- A toothed belt in a robot's wrist must be slid on sideways, because its shafts stand at a fixed distance; its driven pulley has no rims. Afterwards this part keeps it from running off the driving pulley. It also holds that pulley, a spacer and the bearings on their shaft.
- Driving pulley: 27.9 mm over the teeth, with a fixed rim of 32 mm on its inner side only. Its open face is flat.
- Belt: 9 mm wide; its back runs at 30.5 mm diameter.
- Shaft: 15 mm, ends level with the pulley's open face, with an M4 thread 12 mm deep in its centre.
- Room: 3.5 mm in front of that face, fastener included; 24 mm radius.
- Motion: up to about 6,100 rpm, with the belt's edge rubbing lightly.
- Dry, closed belt room. 600 a year.

Only a thin rim is missing, so the part is a flat disc cut from 1 mm DC01 sheet. The belt's back runs at 30.5 mm; a disc of 32 mm stands 0.75 mm above it all round and matches the pulley's fixed rim.

One central hole of 4.2 mm takes an M4 button screw into the shaft's end. Disc and screw head together are 1 + 2.2 = 3.2 mm high, inside the 3.5 mm of room. A thicker disc under the same screw would soon use up what is left.

The belt's edge touches the rim at speed, so the cut edge is tumbled round before the disc is zinc plated. Round the screw the disc should bear on the pulley's face and so keep the pulley and what lies behind it on the shaft. With a shaft that ends level with that face it does not surely do so: the two bearings may each be 0.12 mm under their nominal width, so the disc can seat on the shaft's end and leave 0.24 mm of play behind it. The shaft's designer is therefore asked to end the shaft 0.4 mm behind the pulley's face. With the narrowest bearings 0.4 - 0.24 = 0.16 mm then stays free between shaft and disc, and the disc itself remains flat. The screw then goes in with threadlocker and only 0.5 N m, about 600 N of pull, so that it does not dish the thin disc. It needs no keyway, since it carries no torque. To change the belt, one screw comes out and the slackened belt slides off.

CAD program (OpenSCAD, mm):

```openscad
// Pulley flange. The outer flange of a wrist belt's driving pulley, screwed on after the belt; it also clamps pulley, spacer and bearings on their shaft.

$fn = 96;

pulley_flange_t = 1;
small_pulley_flange = 32;
screw_hole = 4.2;
eps = 0.01;

difference() {
    cylinder(d = small_pulley_flange, h = pulley_flange_t);
    translate([0, 0, -eps])
        cylinder(d = screw_hole, h = pulley_flange_t + 2 * eps);
}
```
